The second shaft end of a two-sided toy gear motor is fitted from outside, after the gearbox is closed. It turns a car wheel at up to 200 rpm unloaded, with up to 0.078 N m at stall and 5 N of side load.

Measured outward from the gearbox's middle plane, a 2 mm steel spindle ends at 10.5. Its knurl, 2.04 to 2.09 mm over the crests, runs from 5.4 to 9.9. The housing's bearing hole is 5.65 mm, from 5.0 to 9.4. Further in, between 1.95 and 4.45, the rim of a fast gear passes 2.8 mm from the axis, and another gear's hub ends at 1.8. The car wheel's bore is 5.4 mm with flats 3.7 apart, 8 deep, beginning at 10.3; a 2.3 mm self-tapping screw holds it. This piece must not set the gears' end play. Plan for 2,000,000 a year.

Pressing it onto the knurl needs no extra fastener. Acetal gives enough to let the crests cut in, and it runs well in a plain greased hole. The 1.98 mm bore, held to +0/-0.065, is tight on every spindle within limits, by 0.06 to 0.175 mm over the crests, and its 1.8 mm floor meets the spindle's tip.

The 5.5 mm journal begins at 5.4. Carried further in, it would leave only 0.05 mm to the fast gear's rim. From there a 4.8 mm hub goes on to 3.9, with 0.4 mm to spare, and takes the bore past the knurl onto plain steel. A short cone leads the journal into its hole. No shoulder touches the housing, so the depth of the press cannot take up the gears' play.

The outer end has flats 8 mm long and a 1.9 mm screw hole, 6 mm deep. It is drafted for injection moulding, and that taper also tightens the car wheel as it goes home.

CAD program (CadQuery, mm):

```python
"""Far stub."""

from math import radians, tan
import cadquery as cq

DRAFT = 1
PIN_DRAFT = 0.5
LEAD_IN = 0.3
SHAFT_D, SHAFT_FLATS, FLATS_L, SHAFT_TIP = 5.4, 3.7, 8, 18.3
WHEEL_SCREW_D, WHEEL_SCREW_DEPTH = 1.9, 6
JOURNAL_D = 5.5
STUB_LEVEL, STUB_HUB_D, STUB_HUB_L = 5.4, 4.8, 1.5  # the journal begins 5.4 from the gearbox's middle plane, short of the fast gear's rim
SPINDLE_L = 21
SPINDLE_KNURL_D = 2.08
STUB_PRESS = 0.1
STUB_BORE_D = SPINDLE_KNURL_D - STUB_PRESS


def slope(angle):
    return tan(radians(angle))


def drafted_r(d, length):
    """The radius that a core pin or peg of diameter d has left after that length."""
    return d / 2 - length * slope(PIN_DRAFT)


def hub_under(d, length):
    """A drafted hub that hangs from z = 0."""
    return cq.Workplane(obj=cq.Solid.makeCone(d / 2 - length * slope(DRAFT), d / 2, length, pnt=cq.Vector(0, 0, -length)))


def wheel_end(start, tip):
    """The straight journal from start, and the flatted end with the wheel screw's hole. The end is drafted: 5.4 halfway along the flats, 3.7 at their shoulder."""
    shoulder = tip - FLATS_L
    end = (
        cq.Workplane("XZ")
        .polyline([(0, start), (JOURNAL_D / 2, start), (JOURNAL_D / 2, shoulder), (SHAFT_D - JOURNAL_D / 2, tip), (0, tip)])
        .close()
        .revolve(360, (0, 0), (0, 1))
    )
    flat = (
        cq.Workplane("YZ")
        .polyline([(SHAFT_FLATS / 2, shoulder), (SHAFT_D, shoulder), (SHAFT_D, tip), (drafted_r(SHAFT_FLATS, FLATS_L), tip)])
        .close()
        .extrude(SHAFT_D, both=True)
    )
    end = end.cut(flat).cut(flat.mirror("XZ"))
    end = end.faces(">Z").edges().chamfer(LEAD_IN)
    screw_hole = cq.Solid.makeCone(
        drafted_r(WHEEL_SCREW_D, WHEEL_SCREW_DEPTH),
        WHEEL_SCREW_D / 2,
        WHEEL_SCREW_DEPTH,
        pnt=cq.Vector(0, 0, tip - WHEEL_SCREW_DEPTH),
    )
    return end.cut(cq.Workplane(obj=screw_hole))


def make_far_stub():
    """Pressed on from outside once the case is shut. Endwise it meets only the spindle's tip, so the depth of the press sets no end float.
    z runs outward from the journal's inner end, which lies 5.4 from the gearbox's middle plane."""
    lead_in = cq.Solid.makeCone(
        STUB_HUB_D / 2 - LEAD_IN * slope(DRAFT), JOURNAL_D / 2, LEAD_IN, pnt=cq.Vector(0, 0, -LEAD_IN)
    )  # leads the journal into its bearing
    bore = cq.Workplane("XY", origin=(0, 0, SPINDLE_L / 2 - STUB_LEVEL)).circle(STUB_BORE_D / 2).extrude(-SPINDLE_L)
    return (
        wheel_end(0, SHAFT_TIP - STUB_LEVEL)
        .union(hub_under(STUB_HUB_D, STUB_HUB_L))
        .union(cq.Workplane(obj=lead_in))
        .cut(bore)
        .faces("<Z")
        .edges(cq.selectors.RadiusNthSelector(0))
        .chamfer(LEAD_IN)
    )


result = make_far_stub()
```
